Inside a pool robot, the supply cable passes from the front corner into the body. A holder upstream takes the main pull. This clamp must stop what is left from creeping toward the plug, and close the slot by which the cable enters.

Datum: the cable's axis, running along y, with y 0 at the middle of the clamp; z up.
- Cable: 7.5 in diameter, rubber jacket.
- Under it the chassis has three teeth, at y −8, 0 and 8, which press 1.2 into its line.
- Two posts at x ±9, y 0, top z 3.75, take 4.2 thread-forming screws.
- The body's front wall thins upward from both faces: it stands at y 12.0 to 15.3 beside the cable, and at y 12.5 to 14.8 at its top. Its slot is 8.1 wide at z −4 and 9.3 at z 46, open at the top; the wall ends at z 45.

Wet, chlorinated. Yearly quantity: 60,000.

A flat bar would have to crush the cable to hold it. Bending it between staggered teeth holds with less pressure on the cores. Two teeth at y ±4 come down between the chassis' three and press 1.2 mm into the jacket, so the cable snakes. Their flanks slope by 15°, which spares the rubber.

The plate is 27 × 19 mm and 4 mm thick. It lands on the posts level with the top of the cable, so the posts set the bite and not the screwdriver.

A tongue runs from the plate to the front wall and rises in the slot to the wall's top. It is 7.9 mm wide at the foot and thinner upward for draft, which leaves 0.2 mm a side at the cable and about 1.1 at the top. That is close enough to keep leaves out, though not tight.

PP-GF30 is stiff enough to keep the teeth in the rubber. Injection moulding forms plate, teeth and tongue in a plain two-part mould.

The model, in build123d:

```python
"""Cable clamp. Its two teeth bend the cable down between the three of the chassis; the tongue closes the slot in the front wall.

Drawn about the robot's origin: the brief's datum lies at x -109.5, y -137, z 93.5, and the axes point the same way."""

import math
from build123d import *

DRAFT = 0.6  # degrees, on plate and tongue; the teeth slope more, and the screw holes are straight
LEAN = math.tan(math.radians(DRAFT))
FAR = 400  # beyond the product
BIG_CLEAR = 4.6
CHASSIS_Y = 124.5
FENDER_TOP = 138.5
CABLE_DIAMETER = 7.5
CABLE_X = -109.5
CABLE_Z = 93.5
CLAMP_Y, CLAMP_PITCH, CLAMP_THICK, CLAMP_TOOTH_PITCH, CLAMP_BITE = -137, 18, 4, 8, 1.2  # the cable snakes between five teeth
CLAMP_SEAT_Z = CABLE_Z + CABLE_DIAMETER / 2


def outline(*corners):
    """A face through corners (u, v), or (u, v, radius) where the corner is rounded."""
    marks = []
    for before, corner, after in zip(corners[-1:] + corners[:-1], corners, corners[1:] + corners[:1]):
        at = Vector(corner[:2])
        if len(corner) == 2:
            marks.append([at])
            continue
        a, b = (Vector(before[:2]) - at).normalized(), (Vector(after[:2]) - at).normalized()
        half = math.radians(a.get_angle(b)) / 2
        leg, bulge = corner[2] / math.tan(half), corner[2] / math.sin(half) - corner[2]
        marks.append([at + a * leg, at + (a + b).normalized() * bulge, at + b * leg])
    edges = []
    for mark, following in zip(marks, marks[1:] + marks[:1]):
        if len(mark) == 3:
            edges.append(Edge.make_three_point_arc(*mark))
        edges.append(Edge.make_line(mark[-1], following[0]))
    face = Face(Wire(edges))
    return face if face.normal_at().Z > 0 else -face


def mirrored(*corners):
    """The corners of a symmetric outline, from those of its right half."""
    return [*corners, *((-c[0], *c[1:]) for c in reversed(corners))]


def oblong(width, length, radius=0):
    return outline(*((u * width / 2, v * length / 2, radius)[: 3 if radius else 2] for u, v in ((1, -1), (1, 1), (-1, 1), (-1, -1))))


def lofted(*faces, ruled=True):
    return Solid.make_loft([f.outer_wire() for f in faces], ruled)


class Post(BasePartObject):
    """A round boss or hole along z: diameter d at its root, drafted toward its tip."""

    def __init__(self, d, root, tip, draft=DRAFT, mode=Mode.ADD):
        top = d / 2 - abs(tip - root) * math.tan(math.radians(draft))
        section = Plane.XZ * outline((0, root), (d / 2, root), (top, tip), (0, tip))
        super().__init__(Solid.revolve(section, 360, Axis.Z), mode=mode)


class Pad(BasePartObject):
    """A block or pocket along z with rounded corners: its size at the root, drafted toward its tip."""

    def __init__(self, width, length, radius, root, tip, draft=DRAFT, mode=Mode.ADD):
        less = abs(tip - root) * math.tan(math.radians(draft))
        top = oblong(width - 2 * less, length - 2 * less, radius and max(radius - less, 0.3))
        super().__init__(lofted(Pos(0, 0, root) * oblong(width, length, radius), Pos(0, 0, tip) * top), mode=mode)


class Rib(BasePartObject):
    """A plate in the xz plane through corners (x, z): thick at the height root, drafted away from it."""

    def __init__(self, corners, thick, root, rotation=(0, 0, 0), mode=Mode.ADD):
        face = Plane.XZ * outline(*corners)
        low, high = face.bounding_box().min.Z - 1, face.bounding_box().max.Z + 1
        heights = [low, root, high] if low + 2 < root < high - 2 else [low, high]
        wedge = Plane.YZ * outline(*mirrored(*((thick / 2 - abs(z - root) * LEAN, z) for z in heights)))
        plate = Solid.extrude(Pos(0, -thick, 0) * face, (0, 2 * thick, 0)) & Solid.extrude(Pos(-FAR, 0, 0) * wedge, (2 * FAR, 0, 0))
        super().__init__(plate, rotation=rotation, mode=mode)


def clamp_screws():
    return [(CABLE_X + k * CLAMP_PITCH / 2, CLAMP_Y) for k in (-1, 1)]


seat, top = CLAMP_SEAT_Z, CLAMP_SEAT_Z + CLAMP_THICK
with BuildPart() as clamp:
    with Locations((CABLE_X, CLAMP_Y)):
        Pad(CLAMP_PITCH + 9, 2 * CLAMP_TOOTH_PITCH + 3, 4, seat, top)
        with GridLocations(0, CLAMP_TOOTH_PITCH, 1, 2):
            Pad(CABLE_DIAMETER + 1, 2.4, 0, seat, seat - CLAMP_BITE, 15)
    with Locations((CABLE_X, 0)):
        Rib([(CLAMP_Y, seat), (-CHASSIS_Y + 2.4, seat), (-CHASSIS_Y + 2, FENDER_TOP), (-CHASSIS_Y - 0.4, FENDER_TOP), (-CHASSIS_Y - 0.9, top), (CLAMP_Y, top)], CABLE_DIAMETER + 0.4, seat, (0, 0, 90))
    with Locations(*clamp_screws()):
        Post(BIG_CLEAR, seat, top, 0, mode=Mode.SUBTRACT)

result = clamp.part
```
